At the front end of each side beam of a gantry scanner, a block holds one guide shaft and the free end of one ball screw; we need 80 a year, the same for left and right. Measured from the centre of its foot on the 60 mm wide beam, whose two slots lie 15 mm to either side, the 25 mm shaft is 32 mm up and the screw's 22 × 6 mm floating bearing 69 mm up, both running front to back; on the side facing the bridge an M5 striker pin stands 25.15 mm to the right and 59.9 mm up. The right-hand block also carries the emergency stop's housing on its front, with slots 15 mm to either side and standing 38 to 100 mm up, which may take 250 N straight down, up to 45 mm in front of the block; the shaft brings up to about 150 N of bridge weight.

The shaft and screw must stay parallel, so both seats belong in one piece and are bored in one set-up. I mill it from 6061-T6 bar, 60 × 30 × 100 mm, and anodise it with the seats masked. Both bores run right through: the 22 mm one lets the bearing float as the screw warms. They leave 13.5 mm of metal between them.

An M5 set screw from the side locks the shaft. Two M6 threads, 16 mm deep, take screws from the beam's slots below and end clear of the shaft bore.

For the stop housing, two 5.5 mm holes at 88 mm height are counterbored from the bridge side. The blow tips the housing about its lower edge, 50 mm below them, so they share at most 250 × 45 / 50 = 225 N; friction under them must hold the 250 N itself, as the slots run up and down. The left block has these holes too, which keeps it to one part and one jig.

The model, in CadQuery:

```python
"""Front block."""

import cadquery as cq

PITCH = {3: 0.5, 4: 0.7, 5: 0.8, 6: 1, 8: 1.25}
TAP_DRILL = {3: 2.5, 4: 3.3, 5: 4.2, 6: 5, 8: 6.8}
SINK = 7
BEAM = 60
SLOT_PITCH = 30
FLOATING = (10, 22, 6)
Y_SHAFT = 25
BUTTON = (9.1, 30, 5.15)
BLOCK = (BEAM, 30, 100)
SHAFT_Z = 32
SCREW_Z = 69
CARRIAGE = (40, 90, 203)
CX = CARRIAGE[0] / 2

# Each workplane's normal points into the block
BOTTOM = cq.Workplane("XY")
LEFT = cq.Workplane("YZ", origin=(-BLOCK[0] / 2, 0, 0))
BACK = cq.Workplane("XZ", origin=(0, BLOCK[1] / 2, 0))

BLOCK_BOLTS = [(-SLOT_PITCH / 2, 0), (SLOT_PITCH / 2, 0)]
BLOCK_GRUB = [(0, SHAFT_Z)]
BLOCK_SHAFT = [(0, SHAFT_Z)]
BLOCK_BEARING = [(0, SCREW_Z)]
HOUSING_BOLTS = [(-SLOT_PITCH / 2, 88), (SLOT_PITCH / 2, 88)]
FRONT_STRIKER = [(CX + BUTTON[2], SCREW_Z - BUTTON[0])]


def drill(piece, face, points, d, depth):
    """Cuts round holes into the piece from a face."""
    return piece.copyWorkplane(face).pushPoints(points).circle(d / 2).cutBlind(depth)


def tap(piece, face, points, d, depth):
    """Cuts threaded holes; a thread's drill goes three pitches deeper."""
    piece = drill(piece, face, points, d, depth)
    return drill(piece, face, points, TAP_DRILL[d], depth + 3 * PITCH[d])


piece = cq.Workplane("XY").box(*BLOCK, centered=(True, True, False))
piece = drill(piece, BACK, BLOCK_SHAFT, Y_SHAFT, BLOCK[1])
piece = tap(piece, BOTTOM, BLOCK_BOLTS, 6, 16)
piece = tap(piece, LEFT, BLOCK_GRUB, 5, 20)
piece = drill(piece, BACK, BLOCK_BEARING, FLOATING[1], BLOCK[1])
piece = tap(piece, BACK, FRONT_STRIKER, 5, 10)
piece = drill(piece, BACK, HOUSING_BOLTS, 5.5, BLOCK[1])
piece = drill(piece, BACK, HOUSING_BOLTS, 10, SINK)

result = piece
```
